A robot's hand must swing a gripping tool by 90 degrees, from facing forward to facing down. You design the block between tool and pivot.

Origin on the pivot, x along it, y forward and z up, with the tool facing forward. The pivot is a loose 11.98 mm pin that must turn with the block. Its bearings' flanges leave 57 mm between them. An air cylinder stands above. Its rod eye, 17 mm wide and 22 mm round, works on a 10 mm pin at y = z = -24.7 and pushes with up to 982 N.

A fixed 10 mm pin at y = 16, z = 27 must stop the block at both ends. The tool's plate bears at y = 40, with M6 screws at x = ±14, z = ±27, and 6 mm locating pins at x = 0, z = 27 and -20. Tool, part and block together weigh 11.4 kg. 300 a year.

One solid piece can be tool face, hub, lever and stop at once, and then nothing between them can work loose. It is milled from 6061-T6, 56.6 mm wide, which leaves 0.2 mm at each bearing flange.

The stop comes from an inner corner. Facing forward, the face at y = 21 lies against the fixed pin. After 90 degrees the face at z = 11 does. So one pin sets both ends, and no screws need adjusting. The contact lies 27 mm above the pivot, and the cylinder's 25 N m presses there with about 0.9 kN.

An 18 mm slot at the back takes the rod eye and lets the rod swing. It leaves a fork of two 19 mm ears for the lever pin, which is pressed in. The pivot bore and lever bore are reamed in one set-up, to stay parallel. A set screw from the slot grips the pivot pin. The two locating pins lie unevenly, so the tool fits one way only.

The part in CadQuery (millimetres):

```python
"""Flip block. Tool face, hub and forked lever. The two faces of its inner corner meet the stop pin, one upright and one flat."""

import math
import cadquery as cq

M6_PITCH, M6_DRILL = 1, 5
LEAD_IN = 0.5  # chamfer at the mouth of a fitted bore
DOWEL_FIT = 0.02  # a dowel's hole is reamed so much under size in the piece that holds it, and so much over in the other
ARM_FOOT = (60, 20)
LEVER = 35
BUSH_FLANGE = 1.5
STOP_PIN, WRIST_PIN = (16, 27), 10  # the flip block lies on this pin both upright and flat
PIN_SEAT = 9.97
LEVER_PIN = (-LEVER * math.cos(math.pi / 4), -LEVER * math.sin(math.pi / 4))
FLIP_WIDTH = ARM_FOOT[0] - 2 * BUSH_FLANGE - 0.4
TOOL_FACE, TOOL_SCREWS = 40, [(x, z) for x in (-14, 14) for z in (-27, 27)]
TOOL_DOWELS, TOOL_DOWEL = [(0, 27), (0, -20)], (6, 16, 10)  # unevenly placed, so that a tool fits one way only


def turned(profile):
    """A tool turned about y through (radius, depth), sunk into the tool face."""
    return (
        cq.Workplane("XY", origin=(0, TOOL_FACE, 0))
        .polyline([(r, -depth) for r, depth in profile])
        .close()
        .revolve(360, (0, 0), (0, 1))
    )


def tapped(m, depth):
    """A blind thread, with the tap drill running on to its point."""
    r, end = M6_DRILL / 2, depth + 3 * M6_PITCH
    return turned([(0, 0), (m / 2, 0), (m / 2, depth), (r, depth), (r, end), (0, end + 0.6 * r)])


def dowel_seat(dowel):
    """A bore with a lead-in, ending in the drill's point."""
    d, depth = dowel[0] - DOWEL_FIT, dowel[2]
    return turned([(0, 0), (d / 2 + LEAD_IN, 0), (d / 2, LEAD_IN), (d / 2, depth), (0, depth + 0.3 * d)])


face, (y, z), upright, flat = -FLIP_WIDTH / 2, LEVER_PIN, STOP_PIN[0] + WRIST_PIN / 2, STOP_PIN[0] - WRIST_PIN / 2

# profile with the hub and lever pin bores
part = (
    cq.Workplane("YZ", origin=(face, 0, 0))
    .polyline([
        (TOOL_FACE, z - 12),
        (TOOL_FACE, 12 - z),
        (upright, 12 - z),
        (upright, flat),
        (y - 12, flat),
        (y - 12, z - 12),
    ])
    .close()
    .moveTo(0, 0)
    .circle(12 / 2)
    .moveTo(y, z)
    .circle(PIN_SEAT / 2)
    .extrude(FLIP_WIDTH)
    .faces(">X")
    .edges("%CIRCLE")
    .chamfer(LEAD_IN)
)

# rounded corners
for v, w, radius in [(upright, 12 - z, 3), (upright, flat, 9), (y - 12, flat, 3), (y - 12, z - 12, 11)]:
    part = part.edges(cq.selectors.NearestToPointSelector((0, v, w))).fillet(radius)

# fork
part = part.cut(cq.Workplane("XY").box(18, 29, 80).translate((0, -25.5, 0)))

# tool screws and dowels
screw, seat = tapped(6, 12), dowel_seat(TOOL_DOWEL)
for u, w in TOOL_SCREWS:
    part = part.cut(screw.translate((u, 0, w)))
for u, w in TOOL_DOWELS:
    part = part.cut(seat.translate((u, 0, w)))

# hole from the fork into the hub bore
part = part.cut(cq.Workplane("XZ", origin=(0, -11, 0)).circle(6 / 2).extrude(-11))

result = part
```
